- Swings a breaker's contact arm and latch 21 degrees from on to open.
- Datum: main shaft axis, breaker on; x toward the supply end, z away from the rail, depth from the partition.
- Shaft: 2 mm, knurled, turns with the part. A housing boss ends at depth 3.6.
- Contact arm: depth 6 to 8, loose on the shaft; its tail's underside is at z -2.5.
- Contact spring: 4.2 mm outside, at x 8, depth 7, from z 0.5 to 7.5; 15 N upward.
- Latch: depth 8.5 to 10.3, on a knurled 2 mm post at (2.4, 7.5) loaded with up to 27 N. Its catch overlaps only 0.6 mm, in damp air too.
- Trip lever: depth 8.5 to 10.3; its 3 mm bar at (-5, -7) runs from there back through the partition and may turn 20° anticlockwise.
- Rest for both when reset: the latch lies 4.6 mm from the shaft's axis, the trip lever's edge at 155° anticlockwise from x.
- Opening spring: 3.4 mm outside, depth 1.85; when open, it ends at (0.5, 7.9). 9 N at most.
- Housing stop, when open: x -1, depth 0 to 3.
- 300,000 a year.

A catch that overlaps by 0.6 mm cannot stand a part that swells. I use flame-retardant PBT with 30% glass, which takes up little water, insulates and moulds all the seats in one piece.

The base is a 2.1 mm plate. Its 1.98 mm bores grip the knurls of shaft and post. Round the post a 4.4 mm boss lengthens the grip to 4.7 mm and ends 0.1 mm from the latch, so the latch bends the post little.

For the shaft, the plate's 2.1 mm alone would be too short a grip. The latch's 27 N would act 4.65 mm from its middle and press about 6 x 27 x 4.65 / (2 x 2.1²) = 85 N/mm² into the bore's edges for as long as the breaker is on: the PBT would creep, the part lean and the catch lose overlap. So a 4.4 mm boss, 2.5 mm long, stands round the shaft on the plate's back. The grip is 4.6 mm and the pressure about 6 x 27 x 5.9 / (2 x 4.6²) = 23 N/mm². This boss ends at depth 1.2, so I ask the housing's designer to end the housing boss at depth 1.1 instead of 3.6.

The contact spring lies partly in a 1 mm deep channel, under a ledge 1.3 mm thick. Its 15 N act 1.2 mm from the plate, giving about 15 x 1.2 / 1.1 = 16 N/mm² at the ledge's root. A block below the arm's tail holds the arm when the contacts are open.

On the back, a cup holds the opening spring, set so that it is square to the spring when open. Its 1.5 mm wall also meets the housing stop. The side of the plate's lower end stops the trip bar after 20 degrees.

The model, in FreeCAD:

```python
"""Carrier, about the main shaft's axis and as it stands when on.

y is -2.5 at the partition and falls as depth grows. HUB (the toggle's axis), AXLE (the main shaft's) and
OPENER_X, OPENER_Z (the opening spring's end) are places in the housing. A crank on the toggle moves the latch,
and with it the carrier, through a wire link.
"""

import FreeCAD as App
import Part
from FreeCAD import Vector
from math import acos, atan2, cos, degrees, dist, hypot, radians, sin, tan

DRAFT = 0.5  # walls up to 3 high take no draft
HUB = (-8.5, 62)
THROW = 76
PRESS_D = 1.98
MID = -9.5  # plane of the contacts
AXLE, CRANK, CRANK_ON = (8, 49), 5.8, -26
LINK_PIN = (1, 10.5)
LATCH_POST = (2.4, 7.5)
CARRIER_Y = (-6.2, -8.3)
LEVER_Y = (-11, -12.8)
POST_L = 10
REST_R = 4.6
REST = 155
TRIP_BAR, TRIP_BAR_D, TRIP = (-5, -7), 3, 20
ARM_TAIL = (-2.5, 0.5)
PRESS_X = 8
OPENER_X = 8.5
OPENER_Z = 56.9
CONTACT_SPRING = (0.6, 4.2, 5, 9.1, 7)


def polar(r, angle, about=(0, 0)):
    return about[0] + r * cos(radians(angle)), about[1] + r * sin(radians(angle))


def bearing(p, about=(0, 0)):
    return degrees(atan2(p[1] - about[1], p[0] - about[0]))


def turned(p, angle, about=(0, 0)):
    return polar(hypot(*p), bearing(p) + angle, about)


def elbow(pivot, arm, crank_pin):
    """The bearing of an arm whose end the link joins to the crank pin."""
    reach = dist(crank_pin, pivot)
    return bearing(crank_pin, pivot) % 360 - degrees(acos((reach**2 + arm**2 - LINK_L**2) / (2 * reach * arm)))


CRANK_PIN, CRANK_PIN_ON = polar(CRANK, CRANK_ON + THROW, HUB), polar(CRANK, CRANK_ON, HUB)
LINK_L = dist(CRANK_PIN_ON, turned(LINK_PIN, 0, AXLE))
OPEN = elbow(AXLE, hypot(*LINK_PIN), CRANK_PIN) - bearing(LINK_PIN)


def box(root, tip, x0, x1, z0, z1):
    """A rectangle of the side view, from y = root to y = tip."""
    return Part.makeBox(x1 - x0, abs(tip - root), z1 - z0, Vector(x0, min(root, tip), z0))


def disc(root, tip, d, centre):
    return Part.makeCylinder(d / 2, abs(tip - root), Vector(centre[0], root, centre[1]), Vector(0, tip - root, 0))


def outline(root, tip, *corners):
    """A polygon of the side view, from y = root to y = tip; a third number rounds that corner."""
    points = [Vector(c[0], root, c[1]) for c in corners]
    bends = []
    for i, p in enumerate(points):
        if len(corners[i]) > 2:
            r = corners[i][2]
            u = (points[i - 1] - p).normalize()
            v = (points[(i + 1) % len(points)] - p).normalize()
            a = u.getAngle(v) / 2
            middle = p + (u + v).normalize() * (r / sin(a) - r)
            bends.append((p + u * (r / tan(a)), middle, p + v * (r / tan(a))))
        else:
            bends.append((p,))
    edges = []
    for i, bend in enumerate(bends):
        edges.append(Part.makeLine(bends[i - 1][-1], bend[0]))
        if len(bend) > 1:
            edges.append(Part.Arc(*bend).toShape())
    return Part.Face(Part.Wire(edges)).extrude(Vector(0, tip - root, 0))


def drafted(root, tip, *corners):
    """A polygon of the side view, counterclockwise, from y = root to y = tip, drafted toward the tip."""
    inset = abs(tip - root) * tan(radians(DRAFT))
    base = [Vector(x, root, z) for x, z in corners]
    top = []
    for i, p in enumerate(base):
        # inward normals of the two sides that meet here
        m = Vector(0, -1, 0).cross(p - base[i - 1]).normalize()
        n = Vector(0, -1, 0).cross(base[(i + 1) % len(base)] - p).normalize()
        top.append(p + (m + n) * (inset / (1 + m.dot(n))) + Vector(0, tip - root, 0))
    return Part.makeLoft([Part.makePolygon(w + w[:1]) for w in (base, top)], True, True)


back, front = CARRIER_Y
seat = ARM_TAIL[1] + CONTACT_SPRING[4]
half = CONTACT_SPRING[1] / 2 + 0.1
trip_stop = turned(TRIP_BAR, TRIP)[0] + TRIP_BAR_D / 2

carrier = outline(back, front,
                  (trip_stop, -9.2, 0.5), (1.5, -9.2, 0.5), (3, -4.5), (11.4, -4.5, 1), (11.4, seat, 0.5), (9.6, seat + 1.6), (4, 10.4, 1), (-1, 10, 1),
                  (-4.6, 3.5, 1), (-4.6, 0, 1), (trip_stop, -4))
carrier = carrier.multiFuse([
    disc(front, LEVER_Y[0] + 0.1, 4.4, LATCH_POST),
    box(front, LEVER_Y[0] + 0.1, PRESS_X - 1.5, PRESS_X + 1.5, -4.2, ARM_TAIL[0]),  # the arm rests here when open
    # seat of the contact spring
    outline(front, LEVER_Y[0] + 0.1,
            (PRESS_X - half, seat), (PRESS_X + half, seat), (PRESS_X + half, seat + 0.6), (9.4, seat + 1.3), (PRESS_X - half, seat + 1.3)),
])
carrier = carrier.cut(box(front, MID + half, PRESS_X - half, PRESS_X + half, ARM_TAIL[1] - 0.2, seat))

# rest of latch and trip lever
rest = drafted(front, LEVER_Y[1],
               polar(3.3, REST - 40), *[polar(REST_R, REST - a) for a in (40, 27, 13, 0)], polar(3.3, REST), polar(3.3, REST - 20))

# cup of the opening spring, square to it when open
cup = ((-1.5, -2.7), (1.3, -2.7), (1.3, -1.9), (0, -1.8), (0, 1.8), (1.2, 2.4), (0.9, 3.1), (-1.5, 2.2))
cup = outline(back, back + 3, *[turned((OPENER_X - AXLE[0] + x, OPENER_Z - AXLE[1] + z), -OPEN) for x, z in cup])
# boss that lengthens the shaft's grip
boss_end = back + 2.5
boss = disc(back, boss_end, 4.4, (0, 0))
carrier = carrier.multiFuse([rest, cup, boss])

# the post's bore starts at the plate, as the cup lies behind it
for root, centre in ((back, LATCH_POST), (boss_end, (0, 0))):
    carrier = carrier.cut(disc(root, back - POST_L, PRESS_D, centre))

result = carrier.removeSplitter()
Part.show(result)
```
